- A solder feed tube hangs in a loop beside a robot's moving head. This part holds the tube's clamp out from the head's left side.
- Datum: the head's flat side, at the lower of two M3 threads. The second is 15 mm above it.
- The clamp's middle is 60 mm out and 15.5 mm below the datum. It is 13 mm high and 22 mm long, lies on a forward-facing surface, and needs two M3 threads 12 mm apart.
- When the head moves left, the part passes in front of a column whose face is 15 mm behind the threads' line.
- Allow 10 N at the clamp, any way, plus knocks.
- 400 a year.

The load is small, but the arm sticks out where it will be knocked, so I make it solid. It is an L milled from 10 mm 6061-T6 plate and anodised.

The upright leg, 44 mm high and 12 mm deep, lies against the head. Two 3.4 mm holes cross it for screws into the head's threads. They run through the middle of the thickness, so the rear face is 5 mm behind them and passes the column with 10 mm to spare.

The arm is 13 mm high, the same as the clamp, and 90 mm long. Two M3 threads at 54 and 66 mm take the clamp, and there is a third at 84 mm. A pull of 10 N square to the arm, at 60 mm, makes only 0.6 N m at the head. The inner corner has a 3.5 mm radius, which a 7 mm cutter leaves and which eases the stress there.

The model, in build123d:

```python
"""Feed arm. Here x is up, y runs out from the head's side and z forward, so UP points forward and AFT outward; the brief's datum is at (22, 0, 5)."""

from build123d import *

CLEAR = {3: 3.4, 4: 4.5, 5: 5.5, 6: 6.6, 8: 9}
BACK_T = 10
ARM_U, ARM_H, ARM_POST, ARM_REACH, ARM_SCREWS_U = 13, 13, (44, 12), 90, (35, 50)  # feed-tube arm on the head's left side
TUBE_CLAMP_V = 60
TUBE_CLAMP_HOLES = (-6, 6)
UP = (0, 0, 1)
AFT = (0, 1, 0)
HANG = (Align.CENTER, Align.CENTER, Align.MAX)


def facing(points, out):
    """A place at each point, its z pointing out of the metal."""
    return [Plane(point, z_dir=out).location for point in points]


def level(points, z, out=UP):
    return facing([(x, y, z) for x, y in points], out)


def upright(points, y, out):
    return facing([(x, y, z) for x, z in points], out)


def drill(places, d, depth):
    with Locations(*places):
        Cylinder(d / 2, depth, align=HANG, mode=Mode.SUBTRACT)


def area(x, y, mode=Mode.ADD, radius=0):
    with Locations((sum(x) / 2, sum(y) / 2)):
        size = abs(x[1] - x[0]), abs(y[1] - y[0])
        RectangleRounded(*size, radius, mode=mode) if radius else Rectangle(*size, mode=mode)


with BuildPart() as arm:
    with BuildSketch() as outline:
        area((0, ARM_H), (0, ARM_REACH))
        area((0, ARM_POST[0]), (0, ARM_POST[1]))
        fillet(outline.vertices().group_by(Axis.X)[1].sort_by(Axis.Y)[0], 3.5)
    extrude(amount=BACK_T)
    drill(upright([(u - ARM_U, BACK_T / 2) for u in ARM_SCREWS_U], ARM_POST[1], AFT), CLEAR[3], ARM_POST[1])
    drill(level([(ARM_H / 2, TUBE_CLAMP_V + v) for v in TUBE_CLAMP_HOLES] + [(ARM_H / 2, ARM_REACH - 6)], BACK_T), 3, BACK_T)

result = arm.part
```
